The lower drawer of a vanity unit needs a back that closes the box and holds up the rear edge of its floor.

Measure x from the back of the drawer front, y from the middle and z from the front's lower edge. The drawer's side walls have their inner faces at y = ±333. They end at x = 335, and their top edges are at z = 115. Each has two countersunk holes at x = 321, z = 55.5 and 99.5. The floor's upper face is at z = 40; it runs under the back and has four countersunk holes at x = 321, y = ±90 and ±270. All the holes take 3.5 x 30 screws, through 12 mm of side wall or 6 mm of floor.

The contents weigh 15 kg, of which up to 75 N may hang on the back. They must have the space up to x = 315. The upper edge is seen when the drawer is open, and the air is damp. We build 5,000 a year.

With the contents' space ending at 315 and the screws on the line x = 321, a 12 mm board puts every screw in the middle of its thickness. Melamine-faced plywood suits the damp, and its edges take screws better than chipboard's.

The board is 666 mm long and stands on the floor up to the side walls' height, 75 mm with its taped upper edge. The bare board is therefore 74.5. Its other edges are covered by the floor and the sides and stay bare.

Strength is no issue: 75 N spread along it gives 75 x 666 / 8 / 11,100 mm³ = 0.6 MPa, and each floor screw holds about 19 N.

The pilots are 2.5 mm. At the ends they go 20 mm deep, for the 18 mm of screw that comes through the side; from below they go 26 mm, for 24. The outline is routed and the edges are bored afterwards.

The part in CadQuery (millimetres):

```python
"""Lower back.

x runs along the board and y up: they are the brief's y and z, from the same datums.
z is the brief's x less 327: the rear face is on z = 0 and the front face on z = -12."""

import cadquery as cq

WIDTH = 746
BOARD = 15
BAND = 0.5  # ABS edge band; sizes are as banded, and the boards are cut smaller by it
INNER = WIDTH - 2 * BOARD
DOWEL_OFF = 22
PILOT = 2.5
SCREW_L = 30
SLIDE_SPACE = 13
BOX_T, BOX_Z, BOX_H = 12, 25, 90
BOX_OUT = INNER / 2 - SLIDE_SPACE
BOX_IN = BOX_OUT - BOX_T
FLOOR_T = 6
FLOOR_Z = 34
WALL_Z = FLOOR_Z + FLOOR_T  # the back stands on the floor
WALL_H = BOX_Z + BOX_H - WALL_Z
JOINT_Z = (WALL_Z + WALL_H / 2 - DOWEL_OFF, WALL_Z + WALL_H / 2 + DOWEL_OFF)  # heights of the screws in the back's ends
LOWER_SCREW_Y = (-270, -90, 90, 270)

END_PILOT_DEEP, FOOT_PILOT_DEEP = SCREW_L - BOX_T + 2, SCREW_L - FLOOR_T + 2

back = (
    cq.Workplane("XY", origin=(0, WALL_Z, -BOX_T))
    .box(2 * BOX_IN, WALL_H - BAND, BOX_T, centered=(True, False, False))
    .copyWorkplane(cq.Workplane("YZ", origin=(BOX_IN, 0, -BOX_T / 2)))
    .pushPoints([(z, 0) for z in JOINT_Z])
    .hole(PILOT, END_PILOT_DEEP)
    .copyWorkplane(cq.Workplane("ZY", origin=(-BOX_IN, 0, -BOX_T / 2)))
    .pushPoints([(0, z) for z in JOINT_Z])
    .hole(PILOT, END_PILOT_DEEP)
    .copyWorkplane(cq.Workplane("XZ", origin=(0, WALL_Z, -BOX_T / 2)))
    .pushPoints([(x, 0) for x in LOWER_SCREW_Y])
    .hole(PILOT, FOOT_PILOT_DEEP)
)

result = back
```
